This is the fixed foot of a small kitchen robot arm. It carries the turning joint and encloses its motor. Heights are from the table top, other positions from the vertical joint axis.

- Table: four M8 screws on a 136 mm square; two 6 mm dowels, 54 ahead of and behind the axis, both 70 to its right.
- Joint carrier: disc 135.9 mm across, underside at 165; six M4 screws on a 127 circle, first at 30°.
- Motor: 57 mm square, centred 52.5 behind the axis, from 59 to 120 high. It enters from below on a plate 114 wide.
- Connector panel: 150 behind the axis, centred at 87; needs a 72 × 130 opening and six M3 threads at ±41.5 across and 0, ±68 up.
- Circuit board: four M3 screws, 37.5 × 65 apart, in the right side, centred 105.75 back and 136.5 high.
- Floor cover: 155.2 across, 1.2 thick; four M3 on a 147 circle.
- The turning link starts at 202. A foam ring, 138 to 144 across, is stuck to the top of the foot and closes the gap.
- Loads: 60 N m tilting, 74 N m twisting.
- Oil mist, daily wiping; 100 a year.

The motor decides the form. Its back lies 52.5 + 28.5 = 81 mm behind the axis, outside a column of 70 mm inner radius, so a 100 mm wide box grows out of the column. A hollow shape like this, at 100 a year, suits sand casting in A356 with one core through column and box.

Walls are 4 mm with 1° of draft. The back is 9 mm thick, to hold M3 threads 6 mm deep. A bored ledge at 165 mm seats the joint carrier in a 136 mm bore. The floor is open to 130 mm, so the motor passes on its plate if it is held 24 mm forward of its final place. A recess 3.2 mm deep hides the cover and its screw heads.

The foot is about 162 mm square. Tilting puts only 60 / (2 × 0.136) = 220 N on each loaded screw. The top stops at 201 mm, 1 mm under the turning link. Paint protects the outside; the seats are milled after casting.

CAD program (FreeCAD, mm):

```python
"""Base."""

import math
import FreeCAD as App
import Part
from FreeCAD import Vector


def polar(r, angle):
    return r * math.cos(math.radians(angle)), r * math.sin(math.radians(angle))


def circle(d, count, start=0):
    """Evenly spaced points on a bolt circle."""
    return [polar(d / 2, start + k * 360 / count) for k in range(count)]


def corners(w, h, x=0, y=0):
    return [(x + i * w / 2, y + j * h / 2) for i, j in ((1, 1), (-1, 1), (-1, -1), (1, -1))]


DRAFT = 1  # degrees, on all castings
WALL = 4  # cast walls
STOCK = 2  # left on cast seats for the mill
PRINT = 25  # how far a core stands out of its casting
CLEAR = {2: 2.4, 2.5: 2.9, 3: 3.4, 4: 4.5, 5: 5.5, 6: 6.6, 8: 9}  # clearance holes
PITCH = {2: 0.4, 2.5: 0.45, 3: 0.5, 4: 0.7, 5: 0.8, 6: 1, 8: 1.25}
HEAD = {2: 3.8, 2.5: 4.5, 3: 5.5, 4: 7, 5: 8.5, 6: 10, 8: 13}  # ISO 4762
BASE_H, COLUMN_D = 201, 148
FOOT_W, FOOT_T, FOOT_BOLTS = 162, 15, 136
BOX_W, BOX_BACK, BOX_EAVE, BOX_RIDGE, BOX_BLEND = 100, 150, 168, (-92, 199), 12
FOOT_SEAT, FOOT_SCREWS, FOOT_DOWELS = 12.5, corners(FOOT_BOLTS, FOOT_BOLTS), [(-54, -70), (54, -70)]
BOARD_AT = (-105.75, 136.5)
BOARD_PITCH = (37.5, 65)
FLOOR_D, FLOOR_SINK, FLOOR_SCREWS = 156, 3.2, circle(147, 4, 45)
WINDOW, WINDOW_Z, REAR_WALL = (72, 130), 87, 9  # in the back of the box
PLATE_SCREWS = [(x, y) for x in (-41.5, 41.5) for y in (-68, 0, 68)]
DECK_D, DECK_T, J1_SEAT, DECK_SCREWS = 136, 10, 175, circle(127, 6, 30)
FLIP = App.Placement(Vector(0, 0, 0), App.Rotation(Vector(1, 0, 0), 180))


def level(z):
    return App.Placement(Vector(0, 0, z), App.Rotation())


def spots(at, points, shape):
    """Copies of a shape at points (x, y) of the frame."""
    return [shape.transformed((at * App.Placement(Vector(x, y, 0), App.Rotation())).toMatrix()) for x, y in points]


def outline(circles, y, grow=0):
    """A wire parallel to XZ that runs round circles (x, z, r), along their tangents."""
    circles = [(Vector(x, y, z), r + grow) for x, z, r in circles]
    normals = []
    for (a, ra), (b, rb) in zip(circles, circles[1:] + circles[:1]):
        lean = (ra - rb) / (b - a).Length
        way = (b - a).normalize()
        normals.append(way * lean + Vector(way.z, 0, -way.x) * math.sqrt(1 - lean ** 2))
    edges = []
    for k, (centre, r) in enumerate(circles):
        come, go, (after, r_after) = normals[k - 1], normals[k], circles[(k + 1) % len(circles)]
        middle = (come + go).normalize()
        edges.append(Part.Arc(centre + come * r, centre + middle * r, centre + go * r).toShape())
        edges.append(Part.LineSegment(centre + go * r, after + go * r_after).toShape())
    return Part.Wire(edges)


def polygon(points):
    """A face in XZ through corners (x, z), or (x, z, radius) where they are rounded."""
    ends, arcs = [], []
    for k, (x, z, *radius) in enumerate(points):
        p = Vector(x, 0, z)
        if not radius:
            ends.append((p, p))
            arcs.append(None)
            continue
        r = radius[0]
        before, after = points[k - 1], points[(k + 1) % len(points)]
        a = (Vector(before[0], 0, before[1]) - p).normalize()
        b = (Vector(after[0], 0, after[1]) - p).normalize()
        half = a.getAngle(b) / 2
        reach = r / math.tan(half)
        middle = p + (a + b).normalize() * (r / math.sin(half) - r)
        ends.append((p + a * reach, p + b * reach))
        arcs.append(Part.Arc(p + a * reach, middle, p + b * reach).toShape())
    edges = []
    for k, arc in enumerate(arcs):
        edges.append(Part.LineSegment(ends[k - 1][1], ends[k][0]).toShape())
        if arc:
            edges.append(arc)
    return Part.Face(Part.Wire(edges))


def slab(circles, y0, y1, edge0=0, edge1=0, grow=0):
    """An outline in XZ, carried to y0 and y1 with draft both ways from the parting at y = 0, and rounded at its two edges."""
    halves = []
    for y, edge in ((y0, edge0), (y1, edge1)):
        shrink = abs(y) * math.tan(math.radians(DRAFT))
        half = Part.makeLoft([outline(circles, 0, grow), outline(circles, y, grow - shrink)], True, True)
        if edge:
            half = half.makeFillet(edge, [e for e in half.Edges if abs(e.CenterOfMass.y - y) < 0.001])
        halves.append(half)
    return halves[0].fuse(halves[1]).removeSplitter()


def turned(points):
    """A profile of (r, z) or (r, z, radius) with rounded corners, revolved about the z axis."""
    return polygon(points).revolve(Vector(0, 0, 0), Vector(0, 0, 1), 360)


def rod(d, z0, z1):
    return Part.makeCylinder(d / 2, abs(z1 - z0), Vector(0, 0, min(z0, z1)))


def drill(at, points, d, depth):
    return spots(at, points, rod(d, -depth, 0))


def blind(d, depth, core, deeper):
    """A hole with its drilled core under it, which ends in the point of a carbide drill."""
    floor = -depth - deeper
    return [(core / 2, -depth), (core / 2, floor), (0, floor - core / 2 * math.tan(math.radians(20))), (0, 0), (d / 2, 0), (d / 2, -depth)]


def tap(at, points, m, depth):
    """Tapped holes at the major diameter, drilled three pitches deeper."""
    pitch = PITCH[m]
    return spots(at, points, turned(blind(m, depth, m - pitch, 3 * pitch)))


def ream(at, points, d, depth):
    """Dowel holes, with a lead-in."""
    mouth = turned([(0, 0), (d / 2 + 0.3, 0), (0, -d / 2 - 0.3)])
    return spots(at, points, rod(d, -depth, 0).fuse(mouth))


def countersink(at, points, m, depth):
    """Clearance holes for ISO 10642 heads."""
    rim, r = 1.12 * m, CLEAR[m] / 2
    return spots(at, points, turned([(0, 0), (rim, 0), (r, r - rim), (r, -depth), (0, -depth)]))


def base_skin():
    box = [(0, -6, 4), (0, BOX_RIDGE[1] - 4, 4), (BOX_RIDGE[0] + 5, BOX_RIDGE[1] - 20, 20), (2 - BOX_BACK, BOX_EAVE - 3, 4), (2 - BOX_BACK, -6, 4)]
    half = FOOT_W / 2 - 2
    foot = [(half, -6, 3), (half, FOOT_T - 2.3, 3), (-half, FOOT_T - 2.3, 3), (-half, -6, 3)]
    pad = [(8, 50, 4), (8, 125, 4), (-8, 125, 4), (-8, 50, 4)]
    # from the box's sides into the column
    r, width, length = COLUMN_D / 2 - 0.05, BOX_W - 0.1, COLUMN_D / 2 + 5
    blend = Part.makeCylinder(r, BASE_H, Vector(0, 0, FOOT_T / 2))
    blend = blend.fuse(Part.makeBox(length, width, BASE_H, Vector(-length, -width / 2, FOOT_T / 2))).removeSplitter()
    meet = -math.sqrt(r ** 2 - (width / 2) ** 2)
    blend = blend.makeFillet(BOX_BLEND, [e for e in blend.Edges if abs(e.CenterOfMass.x - meet) < 0.01])
    blend = blend.common(slab(box, -COLUMN_D / 2, COLUMN_D / 2, grow=-2.5))

    skin = turned([(0, 0), (COLUMN_D / 2 + 5, 0), (COLUMN_D / 2 + 5, FOOT_T - 3), (COLUMN_D / 2, FOOT_T + 2, 8), (COLUMN_D / 2, BASE_H, 2), (0, BASE_H)])
    for piece in (slab(box, -BOX_W / 2, BOX_W / 2, 2.5, 2.5),
                  slab(foot, -FOOT_W / 2, FOOT_W / 2, 1.2, 1.2),
                  slab(pad, -COLUMN_D / 2 - 1, 10, 1.5),
                  blend):
        skin = skin.fuse(piece).removeSplitter()
    return skin.common(Part.makeBox(300, 200, 300, Vector(-BOX_BACK, -100, 0))).removeSplitter()


def base_core():
    r, ledge, mouth, back = COLUMN_D / 2 - WALL, J1_SEAT - DECK_T, DECK_D / 2 - 2.5, REAR_WALL - BOX_BACK + 4
    box = [(-30, 13, 4), (-30, BOX_RIDGE[1] - 9, 4), (BOX_RIDGE[0] + 5, BOX_RIDGE[1] - 20, 20 - WALL), (back, BOX_EAVE - 2.5, 4), (back, 13, 4)]
    window = [(*p, 6) for p in corners(PRINT + REAR_WALL, WINDOW[1] - 12, -BOX_BACK - 2, WINDOW_Z)]
    core = slab(box, WALL - BOX_W / 2, BOX_W / 2 - WALL, 3, 3)
    core = core.cut(rod(COLUMN_D, ledge - 20, BASE_H))
    core = core.fuse(turned([(0, -PRINT), (65, -PRINT), (65, 11, 3), (r, 17, 4), (r, ledge - 18, 5), (59, ledge - 12, 3), (59, ledge + STOCK),
                             (mouth, ledge + STOCK, 3), (mouth, BASE_H + PRINT), (0, BASE_H + PRINT)])).removeSplitter()
    return core.fuse(slab(window, -WINDOW[0] / 2, WINDOW[0] / 2, 4, 4)).removeSplitter()


REAR = App.Placement(Vector(-BOX_BACK, 0, WINDOW_Z), App.Rotation(Vector(0, -1, 0), Vector(0, 0, 1), Vector(-1, 0, 0), "ZXY"))
BOX_SIDE = App.Placement(Vector(BOARD_AT[0], -BOX_W / 2, BOARD_AT[1]), App.Rotation(Vector(1, 0, 0), 90))
BOARD_SCREWS = corners(*BOARD_PITCH)

ledge = J1_SEAT - DECK_T
base = base_skin().cut(base_core())
base = base.cut(turned([(0, BASE_H), (DECK_D / 2 + 1, BASE_H), (DECK_D / 2, BASE_H - 1), (DECK_D / 2, ledge), (0, ledge)]))
base = base.cut(tap(level(ledge), DECK_SCREWS, 4, 8))
base = base.cut(drill(level(FOOT_T + 2), FOOT_SCREWS, HEAD[8] + 2, FOOT_T + 2 - FOOT_SEAT))
base = base.cut(rod(FLOOR_D, 0, FLOOR_SINK))
base = base.cut(tap(level(FLOOR_SINK) * FLIP, FLOOR_SCREWS, 3, 6.5))
base = base.cut(drill(FLIP, FOOT_SCREWS, CLEAR[8], FOOT_SEAT))
base = base.cut(ream(FLIP, [(x, -y) for x, y in FOOT_DOWELS], 6, FOOT_T + 1))
base = base.cut(tap(REAR, PLATE_SCREWS, 3, 6))
base = base.cut(countersink(BOX_SIDE, BOARD_SCREWS, 3, WALL + 0.5))

result = base.removeSplitter()
Part.show(result)
```
